Design the piece that joins a swinging arm to its pivot hub, so that the arm can be taken off and returns to the same place. The arm is stainless tube 60 wide and 120 high, welded on square; the hub is 80 mm across and offers a flat 39 wide and 198 high with four M10 threads, 10 mm to each side and 82 above and below the arm's centre line, and two 6 mm dowels on that centre plane, 45 above and below. The arm's weight bends the joint downwards with 1.0 kN m; 40 a year, hosed down in use.

A flat plate does this: the tube is welded to one face, and the other lies on the hub. It is 70 wide, which leaves 5 mm beside the tube for the weld, and 196 high, to reach past the screws.

The bending pulls on the upper two screws. The plate bears on the hub behind the tube's lower wall, 142 mm below them, and 1.0 kN m / 0.142 m is 7.0 kN. That force acts 22 mm above the tube's wall and bends the plate with 155 N m. At 12 mm thick and 70 wide this gives about 92 MPa, which 304 carries with room to spare.

The screws get 11 mm holes, so they don't locate anything. That is left to the dowels, in holes 0.02 mm over size, and the arm goes back where it was.

The outline is laser-cut. Holes are drilled and reamed after welding, since the heat would shift them.

The model, in build123d:

```python
"""Arm root."""

from build123d import *

X = Vector(1, 0, 0)
Z = Vector(0, 0, 1)
CLEAR = {3: 3.4, 4: 4.5, 5: 5.5, 6: 6.6, 8: 9, 10: 11, 12: 13.5}  # clearance holes, ISO 273


def grid(dx, dy, x=0, y=0):
    """The four corners of a hole pattern."""
    return [(x + i * dx / 2, y + j * dy / 2) for i in (-1, 1) for j in (-1, 1)]


ARM_TUBE = ARM_W, ARM_H, ARM_WALL = 60, 120, 5
ROOT_T, ROOT_H, ROOT_SCREWS = 12, 196, grid(20, 164)
ROOT_DOWEL = 6
ROOT_DOWELS = [(0, -45), (0, 45)]
DOWEL_PLAY = 0.02
BASE = (Align.CENTER, Align.CENTER, Align.MIN)


def at(x=0, y=0, z=0, up=Z, along=None):
    """A place whose z axis is `up`; on an upright face its y axis points to the sky."""
    return Location(Plane((x, y, z), x_dir=along or (X if abs(up.Z) > 0.5 else Z.cross(up)), z_dir=up))


def holes(d, depth, way, points):
    """Holes from each point along `way`."""
    with Locations(*[at(*p, up=way) for p in points]):
        Cylinder(d / 2, depth, align=BASE, mode=Mode.SUBTRACT)


def outline(points, radius=0):
    """A flat outline through the points, its corners rounded."""
    with BuildSketch(mode=Mode.PRIVATE) as flat:
        add(Face(Wire.make_polygon(points)))
        if radius:
            fillet(flat.vertices(), radius)
    return flat.sketch


def rectangle(x, y, radius=0):
    return outline([(x[0], y[0]), (x[1], y[0]), (x[1], y[1]), (x[0], y[1])], radius)


def centred(w, h, radius=0):
    return rectangle((-w / 2, w / 2), (-h / 2, h / 2), radius)


def plate(shape, t, *patterns):
    """Extrudes an outline and pierces it with patterns of (diameter, points)."""
    extrude(shape, t, dir=Z)
    for d, points in patterns:
        holes(d, t, Z, points)


with BuildPart() as root:
    plate(centred(ARM_W + 10, ROOT_H, 5), ROOT_T, (CLEAR[10], ROOT_SCREWS), (ROOT_DOWEL + DOWEL_PLAY, ROOT_DOWELS))

result = root.part
```
